- Lies under the screw heads where a robot's upper arm is bolted to its shoulder gearbox
- Joint: twelve M10 cap screws (head Ø16) on Ø112, first at 15°, through Ø11 holes in a cast aluminium floor 16 mm thick
- Peak torque through the joint: 1,960 N m, carried by friction (µ = 0.15)
- Seat: flat spot face Ø133 at the bottom of a cup, concentric with the screws
- Two grease plugs M8 at 22 mm either side of the centre must stay reachable
- Quantity: 300 a year

To carry the torque by friction, each screw must clamp with at least 1,960 / (12 × 0.056 × 0.15) = 19.4 kN. Straight under a Ø16 head that is 19,400 / 106 mm² = 183 MPa, too near the yield of cast aluminium, and tightening goes higher.

A steel ring 5 mm thick spreads the force at about 45° over some 380 mm², which brings it down to about 51 MPa. One ring does this better than twelve washers, whose width the cup wall would limit and which could drop into the arm.

It is Ø132 outside, for a loose fit in the Ø133 seat, and Ø90 inside, which leaves the grease plugs open. A flat ring with twelve Ø11 holes is laser work in S355. It is deburred so that it lies flat, and blackened.

The part in FreeCAD (millimetres):

```python
"""Shoulder thrust ring."""

from math import cos, radians, sin

import FreeCAD as App
import Part
from FreeCAD import Vector

CLEARANCE = {3: 3.4, 4: 4.5, 5: 5.5, 6: 6.6, 8: 9, 10: 11}


def polar(radius, angle):
    return radius * cos(radians(angle)), radius * sin(radians(angle))


def circle_of(count, d, start=0):
    return [polar(d / 2, start + k * 360 / count) for k in range(count)]


THRUST_RING = 5
CUP_R = (76, 54)
ARM_WALL = 7


def make_round_plate(d, thickness, size, points):
    plate = Part.makeCylinder(d / 2, thickness)
    holes = [Part.makeCylinder(CLEARANCE[size] / 2, thickness, Vector(x, y, 0)) for x, y in points]
    return plate.cut(holes)


def face_ring(dowel):
    """The bore of the O-ring in the output face."""
    return 2 * (abs(dowel[0]) - 10)


dowel = (56, 0)
cup = CUP_R[0]

ring = make_round_plate(2 * (cup - ARM_WALL - 3), THRUST_RING, 10, circle_of(12, 112, 15))
ring = ring.cut(Part.makeCylinder((face_ring(dowel) - 2) / 2, THRUST_RING))

result = ring
Part.show(result)
```
